A dome is wanted for the thumb sticks of a remote: it turns with the stick and hides the mechanism. Take the stick's pivot as datum.

The lever is 3.6 mm in diameter and ends 10.2 mm above the pivot. It tilts 20° every way. Down to 3.5 mm below the pivot, the stick's body reaches 11.3 mm from it; its top is 2.6 mm up. The case has a round opening of 11.9 mm radius, 5.2 mm above the pivot, and its surface is 8.6 mm up. No gap may open at full tilt, and the dome must not lift out through the case. Users may plug a thumb pin with a 1.6 mm shank into the top. Two per remote, 200,000 a year.

Only a sphere about the pivot keeps the same gap to the opening at every tilt, so the dome is a ball cap.

Its outer radius of 12.7 mm gives 11.6 mm at the opening's height, 0.3 mm clear of the edge. The wall is 1.2 mm, so the inside is at 11.5 mm and just passes the stick's body at 11.3 mm. The skirt goes down to 86° from the top. At 20° of tilt its raised edge is 12.7 x cos 66° = 5.2 mm above the pivot, just level with the opening. Upright, the skirt is 12.67 mm in radius, wider than the opening, so the dome stays in.

A 6.2 mm boss inside holds the lever over 4 mm with four crush ribs; it pushes on without glue. A small boss on top has the 1.6 mm socket.

Moulded in ABS, it parts at the skirt, where the case hides the line.

CAD program (CadQuery, mm):

```python
"""Stick dome. A ball cap about the stick's pivot, with the socket for a thumb pin on top."""

import math
import cadquery as cq

WALL = 1.2
DRAFT = 1
CRUSH, CRUSH_R = 0.2, 0.3  # half-round crush ribs: their interference on the diameter, and their radius
DOME_R = 12.7
DOME_SKIRT = 86
STICK_STEM = (3.6, 10.2)
STICK_SOCKET = 6.2


def tan(degrees):
    return math.tan(math.radians(degrees))


def polar(r, degrees, x=0, y=0):
    return x + r * math.cos(math.radians(degrees)), y + r * math.sin(math.radians(degrees))


def peg(d, z0, z1, lean=DRAFT):
    """A round of diameter d at z0, narrowing toward z1."""
    return turned([(0, z0), (d / 2, z0), (d / 2 - abs(z1 - z0) * tan(lean), z1), (0, z1)])


def ribbed_bore(d, z0, z1):
    """A press seat for a round of diameter d: a clear hole with four crush ribs, which lead in from its mouth at z0."""
    r = (d - CRUSH) / 2 + CRUSH_R
    hole = turned([(0, z0), (r + 0.15, z0), (r, z0 + 0.15), (r, z1), (0, z1)])
    rib = turned([(0, z0 + 0.25), (CRUSH_R / 3, z0 + 0.25), (CRUSH_R, z0 + 0.7), (CRUSH_R, z1 + 1), (0, z1 + 1)])
    for angle in range(45, 360, 90):
        hole = hole.cut(rib.translate((*polar(r, angle), 0)))
    return hole


def turned(profile):
    return cq.Workplane("XZ").polyline(profile).close().revolve(360, (0, 0, 0), (0, 1, 0))


rim = DOME_R * math.cos(math.radians(DOME_SKIRT))
above_rim = cq.Workplane("XY", origin=(0, 0, rim)).box(
    3 * DOME_R, 3 * DOME_R, 2 * DOME_R, centered=(True, True, False)
)

dome = (
    cq.Workplane("XY")
    .sphere(DOME_R)
    .cut(cq.Workplane("XY").sphere(DOME_R - WALL))
    .intersect(above_rim)
    .union(peg(STICK_STEM[0] + 2.6, STICK_SOCKET, DOME_R - 1, -DRAFT))
    .union(peg(4.6, DOME_R - 1, DOME_R + 0.6, 5))
    .cut(ribbed_bore(STICK_STEM[0], STICK_SOCKET, STICK_STEM[1]))
    .cut(peg(1.6, STICK_STEM[1] + 1, DOME_R + 0.6, 0))
)

result = dome
```
